Liquid refrigerant R134a at up to 18 bar has to pass from a condenser to a filter drier, both fixed to the same base. With x from the unit's centre plane, y forward and z up from the bench (mm), the condenser's socket has its mouth at (−66, 120, 25) and opens towards −x; the drier's mouth is at (−63.5, 71, 18.5) and opens towards +y. Both sockets are 6.5 mm in bore, take 6 mm of tube and are brazed. The outer panel's inner face stands at x −88 and the base's top at z 7.5. The circuit must stay tight for its whole life; 2,000 units are built a year.

Copper brazes easily and stays tight with refrigerant, so the part is one bent copper tube with no joint between its ends. At 6.35 × 0.8 mm it leaves a brazing gap of 0.075 mm a side in the sockets. The stress at 18 bar is 1.8 × 4.75 / (2 × 0.8) = 5.3 MPa.

The condenser opens sideways, but the drier's axis lies 2.5 mm further inboard than the condenser's mouth. A single right-angle bend can't get there. The tube therefore turns back on itself through about 135°, drops 6.5 mm on a slant, and turns about 46° into the drier's line.

Both bends have a 12.5 mm radius, about two diameters, so one tool makes them. The outermost point is near x −85, 3 mm inside the panel. Each end keeps more than the 6 mm of straight tube that its socket takes.

The model, in CadQuery:

```python
"""Liquid tube."""

from math import tan
import cadquery as cq

T2 = 1.5
FOOT_H = 6
FLOOR = FOOT_H + T2
SMALL_TUBE = 6.35
TUBE_WALL = 0.8
TUBE_R = 12.5
LAP = 6
HAIRPIN_X = 66
FAN_Z = 87.5
FIN_Y = 120
PASSES = [FAN_Z + 2 * TUBE_R * (k - 2.5) for k in range(6)]
DRIER_X, DRIER_Y, DRIER_D, DRIER_L = -63.5, -9, 16, 80
TIE_SEAT = 3
DRIER_Z = FLOOR + TIE_SEAT + DRIER_D / 2
SOCKET_X = LAP - HAIRPIN_X
COPPER = (TUBE_R, SMALL_TUBE, TUBE_WALL)
LIQUID = ([(SOCKET_X, FIN_Y, PASSES[0]), (-99, FIN_Y, PASSES[0]), (DRIER_X, 85, DRIER_Z), (DRIER_X, DRIER_Y + DRIER_L - LAP, DRIER_Z)], *COPPER)


def route(corners, r):
    """Straights through the corners, joined by bends."""
    corners = [cq.Vector(*p) for p in corners]
    here = corners[0]
    edges = []
    for a, b, c in zip(corners, corners[1:], corners[2:]):
        u, v = (b - a).normalized(), (c - b).normalized()
        back = r * tan(u.getAngle(v) / 2)
        start, end = b - u * back, b + v * back
        edges.append(cq.Edge.makeLine(here, start))
        edges.append(cq.Edge.makeTangentArc(start, u, end))
        here = end
    edges.append(cq.Edge.makeLine(here, corners[-1]))
    return cq.Wire.assembleEdges(edges)


def tube(corners, r, d, wall):
    way = cq.Vector(*corners[1]) - cq.Vector(*corners[0])
    return (
        cq.Workplane(cq.Plane(origin=corners[0], normal=way))
        .circle(d / 2)
        .circle(d / 2 - wall)
        .sweep(route(corners, r), transition="transformed")
    )


result = tube(*LIQUID)
```
